- Job: carries the power electronics inside a sealed tube, and comes out with one end cap for service. 20 a year.
- Datum: tube axis at the inner end of that cap's plug.
- Tube: 122 mm bore, lying level. The opposite plug begins at 242 mm; keep the last 35 mm before it free for leads.
- Cap: two M3 threads in its end face, 53.5 mm either side of the axis and 10 mm above it. Connector leads leave the cap within 50 mm of the axis.
- Two circuit boards, 115 x 96 mm, with holes on 105 x 86 mm for M3 standoffs of 10 mm. With their parts they stand about 25 mm tall.
- One converter with two M3 screws 42 mm apart.
- A cable crosses from one side of the tray to the other, and leads pass to the far end.
- Load: under 1 kg, with the knocks of a small boat. Dry air.

Two boards 96 mm wide fit only near the tube's middle. With the tray's mid-plane on the axis, one lies above and one below, and each has sqrt(61² - 48²) = 38 mm of height at its edges.

Fixed to the cap alone, a 200 mm tray would shake. So its far end is folded down into a round foot of 60.5 mm radius, which rides in the bore with 0.5 mm of play downward and sideways. Upward the foot holds nothing: the tray's edges alone could lift sqrt(61² - 60²) - 1 = 10 mm before they met the bore, and knocks would work the tabs at the cap. So each long edge has an ear, 12 mm long, folded up 10 mm short of the foot between two 3 mm notches. Its outer face is 58 mm to the side of the axis and its top 17 mm above it, which leaves sqrt(61² - 58²) - 17 = 2 mm of lift. A 32 mm hole in the foot lets leads through. Its bare edge would chafe them, so it is lined with 100 mm of edging strip for 2 mm sheet before they go in. A strip with a 2 mm wall leaves 28 mm open.

At the cap, two 10 mm tabs fold up to meet the M3 threads. The sheet between them is cut back 16 mm, so the connector leads can spread to both boards.

It is 2 mm 5052 aluminium, laser-cut with all its holes and bent five times; this alloy takes the 2 mm inside radius. Standoffs are clinched into 4.2 mm holes. A 20 mm hole takes a grommet for the crossing cable. The tray is 120 mm wide and 200 mm long, which leaves 42 mm before the far plug.

CAD program (FreeCAD, mm):

```python
"""Lower tray.

x runs from the end of the cap's plug into the tube, z up; z = 0 is the tray's underside, 1 mm below the tube's axis.
"""

import FreeCAD as App
import Part
from FreeCAD import Vector
from math import sin, sqrt, tan

CLEAR = {2.5: 2.9, 3: 3.4, 4: 4.5, 5: 5.5, 8: 8.5}
TRAY_SCREWS = [(-53.5, 10), (53.5, 10)]
TRAY_T = 2
TRAY_W = 120
TRAY_BEND_R = 2
TRAY_TAB = (48, 58)
TRAY_TAB_H = 16
TRAY_NOTCH = 16
TRAY_FOOT_R = 60.5
TRAY_EAR = (176, 188)  # start and end along each long edge, 10 short of the foot
TRAY_EAR_Y, TRAY_EAR_H = 58, 18  # outer face from the axis, top from the tray's underside
TRAY_EAR_NOTCH = 3
LOWER_TRAY_L = 200
STANDOFF_D = 4.2
BUS_L, BUS_W, BUS_XS = 115, 96, (26, 36)  # one above the tray, one below
BUS_HOLES = [(x, y) for x in (5, BUS_L - 5) for y in (5 - BUS_W / 2, BUS_W / 2 - 5)]
SMALL_CONVERTER_AT = (170, -34)
SMALL_CONVERTER_HOLES = [(-21, 0), (21, 0)]
GROMMET_HOLE = 20
LOWER_GROMMETS = [(168, 38)]


def rounded(corners):
    """Face from corners (x, y, z) or (x, y, z, radius)."""
    points = [Vector(*c[:3]) for c in corners]
    bends = []
    for i, corner in enumerate(corners):
        point = points[i]
        if len(corner) == 3:
            bends.append((point,))
            continue
        r = corner[3]
        back = (points[i - 1] - point).normalize()
        ahead = (points[(i + 1) % len(points)] - point).normalize()
        angle = back.getAngle(ahead) / 2
        middle = (back + ahead).normalize() * (r / sin(angle) - r)
        bends.append((point + back * (r / tan(angle)), point + middle, point + ahead * (r / tan(angle))))
    edges = []
    for i, bend in enumerate(bends):
        edges.append(Part.LineSegment(bends[i - 1][-1], bend[0]).toShape())
        if len(bend) == 3:
            edges.append(Part.Arc(*bend).toShape())
    return Part.Face(Part.Wire(edges))


def shifted(points, dx, dy=0):
    return [(x + dx, y + dy) for x, y in points]


LOWER_TRAY_HOLES = [(*at, STANDOFF_D) for x in BUS_XS for at in shifted(BUS_HOLES, x)]
LOWER_TRAY_HOLES += [(*at, CLEAR[3]) for at in shifted(SMALL_CONVERTER_HOLES, *SMALL_CONVERTER_AT)]
LOWER_TRAY_HOLES += [(*at, GROMMET_HOLE) for at in LOWER_GROMMETS]
TRAY_BEND = TRAY_T + TRAY_BEND_R
TRAY_FOOT_DROP = sqrt(TRAY_FOOT_R**2 - (TRAY_W / 2) ** 2)
TRAY_FOOT_HOLE = (-28, 32)  # height and diameter; lined with edging strip, against chafed leads


def tray_outline(length):
    """The flat of a tray between its bends."""
    inner, outer = TRAY_TAB
    near, far, root = TRAY_EAR[0] - TRAY_EAR_NOTCH, TRAY_EAR[1] + TRAY_EAR_NOTCH, TRAY_EAR_Y - TRAY_BEND - 1  # the gap that an ear is folded up in
    side = [(TRAY_NOTCH, inner, 0, 4), (TRAY_BEND, inner, 0), (TRAY_BEND, outer, 0), (TRAY_NOTCH - 4, outer, 0), (TRAY_NOTCH, TRAY_W / 2, 0)]
    side += [(near, TRAY_W / 2, 0), (near, root, 0), (far, root, 0), (far, TRAY_W / 2, 0), (length - TRAY_BEND, TRAY_W / 2, 0)]
    return [(c[0], -c[1], *c[2:]) for c in side] + side[::-1]


length = LOWER_TRAY_L
holes = LOWER_TRAY_HOLES

inner, outer = TRAY_TAB
half, axis = TRAY_W / 2, TRAY_T / 2
flat = rounded(tray_outline(length)).extrude(Vector(0, 0, TRAY_T))
folds = []
for side in (-1, 1):
    # A tab with its bend
    y, root = (inner if side > 0 else -outer), TRAY_BEND + 1
    tab = rounded([
        (root, y, 0), (0, y, 0, TRAY_BEND), (0, y, TRAY_TAB_H),
        (TRAY_T, y, TRAY_TAB_H), (TRAY_T, y, TRAY_T, TRAY_BEND_R), (root, y, TRAY_T),
    ])
    folds.append(tab.extrude(Vector(0, outer - inner, 0)))
    # An ear with its bend, which keeps the far end from lifting
    x = TRAY_EAR[0]
    root, face, back = (side * (TRAY_EAR_Y - inset) for inset in (2 * TRAY_BEND, 0, TRAY_T))
    ear = rounded([
        (x, root, 0), (x, face, 0, TRAY_BEND), (x, face, TRAY_EAR_H),
        (x, back, TRAY_EAR_H), (x, back, TRAY_T, TRAY_BEND_R), (x, root, TRAY_T),
    ])
    folds.append(ear.extrude(Vector(TRAY_EAR[1] - TRAY_EAR[0], 0, 0)))

# The foot's bend, running a little into the flat and the foot
root, low = length - TRAY_BEND - 1, -TRAY_BEND_R - 2
foot_bend = rounded([
    (root, -half, TRAY_T), (length, -half, TRAY_T, TRAY_BEND), (length, -half, low),
    (length - TRAY_T, -half, low), (length - TRAY_T, -half, 0, TRAY_BEND_R), (root, -half, 0),
]).extrude(Vector(0, TRAY_W, 0))

x = length - TRAY_T
right, left = Vector(x, half, axis - TRAY_FOOT_DROP), Vector(x, -half, axis - TRAY_FOOT_DROP)
foot_edges = Part.makePolygon([right, Vector(x, half, -TRAY_BEND_R), Vector(x, -half, -TRAY_BEND_R), left]).Edges
foot_edges.append(Part.Arc(left, Vector(x, 0, axis - TRAY_FOOT_R), right).toShape())
foot = Part.Face(Part.Wire(foot_edges)).extrude(Vector(TRAY_T, 0, 0))

part = flat.multiFuse(folds + [foot_bend, foot]).removeSplitter()

# The upper corners of the tabs and ears
corners = [e for e in part.Edges if e.BoundBox.ZMin > TRAY_TAB_H - 0.1 and e.Length < TRAY_T + 0.1]
part = part.makeFillet(2, corners)

cutters = [Part.makeCylinder(TRAY_FOOT_HOLE[1] / 2, TRAY_T, Vector(length - TRAY_T, 0, TRAY_FOOT_HOLE[0]), Vector(1, 0, 0))]
for y, z in TRAY_SCREWS:
    cutters.append(Part.makeCylinder(CLEAR[3] / 2, TRAY_T, Vector(0, y, axis + z), Vector(1, 0, 0)))
for x, y, d in holes:
    cutters.append(Part.makeCylinder(d / 2, TRAY_T, Vector(x, y, 0)))

result = part.cut(cutters)
Part.show(result)
```
